The battery bay of a robot's hull is open at the top. This part rims the opening, ties the four walls together and gives the lid's gasket a flat seat. Measure from the hull's centreline and the middle axle, y astern.

The walls are 8 mm aluminium 5052, and their top edges lie in one plane. Their outer faces stand at x ±190, y 119 and y 615. The gasket is a foam band 8 mm wide, whose outer edge runs at x ±180, y 122 and y 611. The lid presses it from 4.5 to 3 mm. The lid's underside is 11 mm above the walls' edges.

A battery shelf must drop straight through: it covers x ±138 and y 138 to 542. Two batteries, 270 mm across, follow it.

The joint to the walls is permanent and watertight. We build 20 hulls a year.

The lid's underside is 11 mm above the walls and the squeezed gasket takes 3 mm, which leaves 8 mm for the frame. That is also the walls' thickness, so plate and walls can be welded without one heating much faster than the other.

I cut the frame in one piece by laser from 5052-H32, 380 x 496 mm outside, flush with the walls. A one-piece ring has no joints under the gasket. It is powder coated with the hull.

The opening is 320 x 455 mm with 15 mm corners, from y 135 to 590. At the front the rim is only 16 mm wide: it supports the gasket, which ends at y 130, and still clears the shelf by 3 mm. The sides are 30 mm wide and the rear 25 mm, so the gasket lies on metal everywhere and the walls are stiffened where there is room.

The model, in CadQuery:

```python
"""Bay frame."""

import cadquery as cq

WALL = 8
TOP_W = 380
BAY_Y = 119
STERN_Y = 615

# the opening leaves 30 at the sides, 16 at the bay and 25 at the stern
opening = (
    cq.Workplane("XY", origin=(0, (BAY_Y + 16 + STERN_Y - 25) / 2, -WALL))
    .rect(320, STERN_Y - 25 - (BAY_Y + 16))
    .extrude(WALL)
    .edges("|Z")
    .fillet(15)
)

result = (
    cq.Workplane("XY", origin=(0, (BAY_Y + STERN_Y) / 2, -WALL))
    .rect(TOP_W, STERN_Y - BAY_Y)
    .extrude(WALL)
    .cut(opening)
)
```
